- Joins the two halves of a perforated aluminium electrode along one side. The halves are 2.5 mm sheet, 192 mm long, and meet edge to edge in the middle of a flat upright wall 57 mm high.
- It lies on the wall's inner face, across the seam.
- Room inside: at seam height, wafers may pass 17 mm from the wall, and 6 mm below the seam 15 mm from it. A carrier almost touches the wall up to 14 mm below the seam.
- At its rear the lower half hangs from the upper. It holds two loaded carriers: at most 50 N, shared by two seams. RF current crosses the seam.
- Oxygen plasma in vacuum, 170 °C; no trapped air, no coating.
- 60 a year.

Two thin edges butted together are hard to weld straight, and they hinge along the seam. A backing profile holds them in line and gives the weld metal to bite into.

A stock extruded channel, 12 x 11 mm with 2 mm walls, does both. Its web lies flat on the wall and laps each half by 6 mm, well clear of the carrier 14 mm below. Its two flanges point inwards and stiffen the seam along its length. They end 11 mm from the wall, which leaves at least 4 mm to the wafers.

The open side faces inwards, so the profile encloses no pocket of air. A closed tube would.

At 25 N a seam strength is no issue. 6063 welds to the aluminium sheet, carries RF well and can stay bare in oxygen. The channel is only sawn, to the electrode's full 192 mm.

CAD program (CadQuery, mm):

```python
"""Shelf channel. Z runs along the seam; the web lies on the wall at y = 0, and the flanges point inwards, to +y."""

import cadquery as cq

CAGE_L = 192
CHANNEL_W, CHANNEL_H, CHANNEL_T = 12, 11, 2

channel = (
    cq.Workplane("XY")
    .box(CHANNEL_W, CHANNEL_H, CAGE_L, centered=(True, False, True))
    .faces(">Y")
    .workplane(centerOption="CenterOfBoundBox")
    .rect(CHANNEL_W - 2 * CHANNEL_T, CAGE_L)
    .cutBlind(-(CHANNEL_H - CHANNEL_T))
)

result = channel
```
